- A ring that turns the drive of three pinions into equal travel of a lathe chuck's three jaws, 9 mm a turn. No running back under grip.
- Depths from the chuck's face.
- Hub: 91.96 mm, soft; 0.04 play.
- Housing: 161 bore; thrust floor at 17.5, bearing only outside 133 diameter.
- Rear stop: flat ring at 38.55, 92.2 to 104 diameter. End play 0.1.
- Jaw teeth: 9 pitch, 4.4 thick, 22 wide, tips at 21, feet at 16.5; flank radii 47 convex (outer) and 80 concave. Three should bear, between radii 48 and 79. Up to 27 kN a jaw.
- Pinions: axes at 47, 12 straight bevel teeth, module 2.5, 20°, addendum 0.8, shift +0.3, from radius 59 to 79; 12.2 kN at the mesh. Ratio 5 to 5.5. 16 mm pilots inside radius 59.
- Anticlockwise from the front closes.
- Oiled; some coolant. 5,000 a year, no gear generator.

A spiral rib of 9 mm pitch gives the travel. Its lead angle is 1.6° at radius 50 mm, far below the 5.7° that friction of 0.1 can hold. Three turns keep three teeth of each jaw bearing. The rib is 4.35 mm wide, which leaves a 4.65 mm groove for the 4.4 mm teeth, and its roots are rounded to 0.5 mm.

The back has 63 bevel teeth, a ratio of 5.25. They are ball-milled one gap at a time, and a groove inside them lets the cutter run out. Inside that, a 104 mm boss meets the rear stop and just clears the pinions' pilots.

Both sets of flanks are heavily loaded, so I take a drop-forged ring in 16MnCr5 and case-harden it. The bore, thrust faces and spiral flanks are ground afterwards. The bore is 92 mm, ground to suit its own hub, because play there moves the centre of the grip.

The part in CadQuery (millimetres):

```python
"""Scroll."""

from math import acos, atan, atan2, cos, hypot, pi, radians, sin, tan
import cadquery as cq

EDGE = 0.5  # broken edges
POCKET_Z = -17.5
HUB_D = 92
ROOT_R = 0.5  # at the roots of the spiral and in the corners of the cutter's run-out groove
SCROLL_D, SCROLL_BACK_Z, SCROLL_BOSS_D, RUN_OUT_Z, END_PLAY = 160, -38.5, 104, -32, 0.1
PITCH, TURNS, SPIRAL_R, SPIRAL_W, SPIRAL_H = 9, 3, 50, 4.35, 4.5
SPIRAL_ARC = 30  # degrees in each arc of the spiral
CONTACT_Y = PITCH * SPIRAL_ARC / 720 / tan(radians(SPIRAL_ARC / 2))  # the spiral is square to a jaw this far off the jaw's middle
MODULE, PINION_TEETH, SCROLL_TEETH, PRESSURE_ANGLE = 2.5, 12, 63, radians(20)
ADDENDUM, SHIFT, BACKLASH = 0.8, 0.3, 0.4
CONE_DISTANCE = MODULE / 2 * hypot(PINION_TEETH, SCROLL_TEETH)
SCROLL_GEAR = (SCROLL_TEETH, PINION_TEETH, -SHIFT)
PINION_Z, TOE, HEEL = -47, 59, 79


def turned(x, y, angle):
    """A point turned about the origin, by an angle in radians."""
    return x * cos(angle) - y * sin(angle), x * sin(angle) + y * cos(angle)


def spiral(angle, offset=0):
    """A point of the spiral rib's middle line, or so far outside it."""
    return turned(SPIRAL_R + offset + PITCH * angle / 360, CONTACT_Y, radians(angle))


def spiral_radius(angle, offset=0):
    """The radius of the arc of the spiral that begins at this angle."""
    return SPIRAL_R + offset + PITCH * (angle + SPIRAL_ARC / 2) / 360


def tip_slope(teeth, mate, shift):
    """Radius over length of the cone that a bevel gear's tips lie on."""
    return tan(atan2(teeth, mate) + atan((ADDENDUM + shift) * MODULE / CONE_DISTANCE))


def back_cone(teeth, mate):
    """The plane of a gap's outline, for a gear on the z axis with its apex at the origin."""
    ray = cq.Vector(teeth, 0, mate).normalized()
    return cq.Plane(origin=ray * CONE_DISTANCE, xDir=(0, -1, 0), normal=ray)


def gap_outline(teeth, mate, shift):
    """Involute flanks and round root of one tooth gap, on the back cone; y rises from the pitch circle."""
    pitch_r = MODULE * teeth / 2 / cos(atan2(teeth, mate))
    base_r = pitch_r * cos(PRESSURE_ANGLE)
    half_gap = MODULE * (pi / 4 - shift * tan(PRESSURE_ANGLE)) + BACKLASH / 4
    base_angle = half_gap / pitch_r - tan(PRESSURE_ANGLE) + PRESSURE_ANGLE
    low = tan(acos(min(1, base_r / (pitch_r - (ADDENDUM - shift) * MODULE))))
    high = tan(acos(base_r / (pitch_r + (ADDENDUM + shift) * MODULE + EDGE)))
    rolls = [low + (high - low) * i / 5 for i in range(6)]
    points = []
    for t in rolls:
        x, y = turned(-base_r * t, base_r, -(base_angle + t))
        points.append((x, y - pitch_r))
    slopes = [turned(0, 1, -(base_angle + t)) for t in (low, high)]
    other_points = [(-x, y) for x, y in reversed(points)]
    other_slopes = [(x, -y) for x, y in reversed(slopes)]
    return (
        cq.Workplane(back_cone(teeth, mate))
        .spline(points, tangents=slopes)
        .lineTo(0, 2 * MODULE)
        .lineTo(*other_points[0])
        .spline(other_points, tangents=other_slopes)
        .tangentArcPoint(points[0], relative=False)
        .close()
        .val()
    )


def tooth_gap(teeth, mate, shift):
    """One gap, tapering toward the apex, from before the toe to past the heel."""
    outline = gap_outline(teeth, mate, shift)
    sizes = ((TOE - 1) / CONE_DISTANCE, (HEEL + 3.5) / CONE_DISTANCE)
    return cq.Solid.makeLoft([outline.scale(size) for size in sizes], True)


gap = tooth_gap(*SCROLL_GEAR)
slope, rim, bore = tip_slope(*SCROLL_GEAR), SCROLL_D / 2, HUB_D / 2
front = POCKET_Z - END_PLAY / 2
floor = front - SPIRAL_H
scroll = (
    cq.Workplane("XZ")
    .polyline([
        (bore + EDGE, floor), (bore, floor - EDGE), (bore, SCROLL_BACK_Z + EDGE), (bore + EDGE, SCROLL_BACK_Z),
        (SCROLL_BOSS_D / 2, SCROLL_BACK_Z), (SCROLL_BOSS_D / 2, RUN_OUT_Z), (TOE, RUN_OUT_Z),
        (TOE, PINION_Z + TOE / slope), (rim, PINION_Z + rim / slope), (rim, floor),
    ])
    .close()
    .revolve(360, (0, 0, 0), (0, 1, 0))
    .edges(cq.selectors.BoxSelector((-rim, -rim, RUN_OUT_Z - EDGE), (rim, rim, RUN_OUT_Z + EDGE)))
    .fillet(ROOT_R)
)

# spiral rib in front, with round ends and roots
half = SPIRAL_W / 2
angles = range(0, 360 * TURNS, SPIRAL_ARC)
rib = cq.Workplane("XY", origin=(0, 0, floor)).moveTo(*spiral(0, -half))
for angle in angles:
    rib = rib.radiusArc(spiral(angle + SPIRAL_ARC, -half), -spiral_radius(angle, -half))
rib = rib.sagittaArc(spiral(360 * TURNS, half), half)
for angle in reversed(angles):
    rib = rib.radiusArc(spiral(angle, half), spiral_radius(angle, half))
rib = rib.sagittaArc(spiral(0, -half), half).close().extrude(SPIRAL_H)
scroll = (
    scroll.union(rib)
    .edges()
    .filter(lambda e: abs(e.Center().z - floor) < 0.01 and e.Length() < bore)  # not the rim and the bore
    .fillet(ROOT_R)
)

# bevel teeth behind
gaps = (
    cq.Workplane("XY", origin=(0, 0, PINION_Z))
    .polarArray(0, 0, 360, SCROLL_TEETH)
    .eachpoint(gap, useLocalCoordinates=True)
)
result = scroll.cut(gaps)
```
